Needed: the outer skin of a keypad on a laboratory instrument, pressed by gloved fingers and wiped after methanol splashes. Yearly need: 1,000.

Positions are from the centre line and a line 8 mm below the keypad's lower edge.

- It covers a flat plate, 150 x 118 mm, centred at (0, 67), and must not overhang it.
- The plate is open under the keys: 19.5 x 20 mm at (±38.5, 43.5) and (±60, 43.5), and 44 mm across at (0, 34), where four arrows surround an OK key. Four webs of the plate, 2 mm wide, part the arrows on the diagonals and reach in to 13 mm from that centre.
- Switches lie 0.2 mm under the skin and travel 0.25 mm at 1.6 N. A key should need no more than 7 N.
- Each key must be found by touch.
- A display area of 70 x 52.5 mm, centred at (0, 94.5), must stay clear to view.

The skin has to give 0.45 mm at each key: 0.2 mm of play and 0.25 mm of switch travel. Polyester 0.28 mm thick bends that far over the wide openings, and it stands methanol.

Each key hangs in an embossed rim, 1.4 mm wide and 0.35 mm high. A gloved finger feels the rim, and its raised section lets the key move more freely than flat foil. The single keys are 18 x 10 mm; the cluster is 40 mm across, with 2 mm between the arrows. The key force is to be tested.

The foil is formed warm over a tool and then trimmed on a router, so the cut edges follow the embossing. It ends 0.5 mm inside the plate all round, which keeps its edge from being caught. A 73 x 57 mm opening leaves the display clear, and an embossed bead runs below and beside it.

CAD program (CadQuery, mm):

```python
"""Keypad foil."""

from math import radians, sqrt, tan
import cadquery as cq

PLATE_W = 150
PLATE_H = 118
PLATE_S = 67
FOIL_T, FOIL_MARGIN, EMBOSS, KEY_RIM = 0.28, 0.5, 0.35, 1.4  # each key hangs in an embossed rim
PAD_S, PAD_R, PAD_IN, OK_R, PAD_GAP = 34, 20, 9.5, 7.5, 2  # the round cluster
KEY_U, KEY_S, KEY_W, KEY_H = (-60, -38.5, 38.5, 60), 43.5, 18, 10
BEAD_W, BEAD_S, BEAD_T = 102, 60, 1.8  # the embossed line round the window
WINDOW_W, WINDOW_H, WINDOW_S = 73, 57, 93


def key_shapes(inset):
    """The nine keys, drafted upwards from their outlines."""
    outlines = (
        cq.Sketch()
        .push([(u, KEY_S) for u in KEY_U])
        .rect(KEY_W - 2 * inset, KEY_H - 2 * inset)
        .reset()
        .vertices()
        .fillet(max(1.5 - inset, 0.7))
        .reset()
    )
    keys = cq.Workplane("XY").placeSketch(outlines).extrude(EMBOSS, taper=40)
    ok_key = cq.Workplane("XY").center(0, PAD_S).circle(OK_R - inset).extrude(EMBOSS, taper=40)
    keys = keys.union(ok_key)

    gap = PAD_GAP / 2 + inset
    r_out, r_in = PAD_R - inset, PAD_IN + inset
    far, near = sqrt(r_out**2 - gap**2), sqrt(r_in**2 - gap**2)
    sector = (
        cq.Workplane("XY")
        .moveTo(far, gap)
        .threePointArc((r_out / sqrt(2), r_out / sqrt(2)), (gap, far))
        .lineTo(gap, near)
        .threePointArc((r_in / sqrt(2), r_in / sqrt(2)), (near, gap))
        .close()
        .extrude(EMBOSS, taper=40)
    )
    for angle in (45, 135, 225, 315):
        keys = keys.union(sector.rotate((0, 0, 0), (0, 0, 1), angle).translate((0, PAD_S, 0)))
    return keys


def embossing(inset, z):
    """The keys' rims and the bead round the window, standing on z."""
    top = PLATE_S + PLATE_H / 2 - 2 - inset
    half = BEAD_T / 2 - inset
    x_out, x_in = BEAD_W / 2 + half, BEAD_W / 2 - half
    y_out, y_in = BEAD_S - half, BEAD_S + half
    r_out, r_in = 3 - inset, 3 - BEAD_T + inset
    bead = (
        cq.Workplane("XY")
        .moveTo(-x_out, top)
        .lineTo(-x_out, y_out + r_out)
        .tangentArcPoint((r_out, -r_out))
        .lineTo(x_out - r_out, y_out)
        .tangentArcPoint((r_out, r_out))
        .lineTo(x_out, top)
        .lineTo(x_in, top)
        .lineTo(x_in, y_in + r_in)
        .tangentArcPoint((-r_in, -r_in))
        .lineTo(-x_in + r_in, y_in)
        .tangentArcPoint((-r_in, r_in))
        .lineTo(-x_in, top)
        .close()
        .extrude(EMBOSS, taper=40)
    )
    # the hollows inside the rims narrow downwards
    hollows = (
        key_shapes(KEY_RIM - inset - EMBOSS * tan(radians(40)))
        .mirror("XY")
        .translate((0, 0, EMBOSS))
    )
    return key_shapes(inset).cut(hollows).union(bead).translate((0, 0, z))


def foil_blank():
    blank = (
        cq.Workplane("XY")
        .center(0, PLATE_S)
        .rect(PLATE_W - 2 * FOIL_MARGIN, PLATE_H - 2 * FOIL_MARGIN)
        .extrude(FOIL_T)
        .edges("|Z")
        .fillet(1)
    )
    window = (
        cq.Workplane("XY")
        .center(0, WINDOW_S)
        .rect(WINDOW_W, WINDOW_H)
        .extrude(FOIL_T)
        .edges("|Z")
        .fillet(1)
    )
    return blank.cut(window)  # the clear field is cut out


def make_keypad_foil():
    return foil_blank().union(embossing(0, FOIL_T)).cut(embossing(FOIL_T / 2, 0))


result = make_keypad_foil()
```
